A motor needs a plate for its ratings that stays readable through years of hosing. It goes on the side of a finned case.

From the centre of the plate's place: two flat rails run lengthwise, from 19.7 to 33.5 mm above and below the centreline. The fins between them are 1 mm lower, so they give no support. The case has holes for four 3 mm grooved pins with heads 5.2 mm across, at ±38.5 mm along the motor and ±27 mm up and down. The rails go on past the plate at both ends, but the plate must not stick out above or below them, where a key passes to the mounting screws.

There is no load beyond wiping and the water jet. Make 3,000 a year.

The rails set the height. At 66 mm the plate covers both of them and stops 0.5 mm inside their outer edges, out of the key's way. At 91 mm long it leaves 7 mm from each pin's centre to the end.

I cut it from 5052-H32 aluminium sheet, which resists water well, and anodise it. A blank plate would tell nobody the ratings, so I have them printed on its front in black: 460 V, 2.5 A and 2.7 N m at stall, 5000 rpm, IP67. The ink goes into the anodised layer before that is sealed, so that wiping and the water jet don't take it off. Laser cutting needs no tool for this outline. The sheet is 0.5 mm thick. It spans about 40 mm between the rails, and if it is pressed there the fins stop it after 1 mm.

The holes are 3.4 mm, so all four pins can be driven through the plate even if the case's holes are a little off, and the 5.2 mm heads still cover them. The corners have a radius of 4 mm, so they don't catch a cloth or a hand.

The model, in CadQuery:

```python
"""Nameplate."""

import cadquery as cq

PLATE_L = 91
PLATE_H = 66
PLATE_T = 0.5
PLATE_R = 4
RIVET_ALONG = 77
RIVET_UP = 54
THREADS = {3: (0.5, 3.4), 4: (0.7, 4.5), 5: (0.8, 5.5), 6: (1, 6.6)}

result = (
    cq.Workplane("XY")
    .box(PLATE_L, PLATE_H, PLATE_T, centered=(True, True, False))  # the ratings are printed into the anodised front before it is sealed, and add no thickness
    .edges("|Z")
    .fillet(PLATE_R)
    .faces(">Z")
    .workplane(origin=(0, 0, PLATE_T))
    .rarray(RIVET_ALONG, RIVET_UP, 2, 2)
    .hole(THREADS[3][1])
)
```
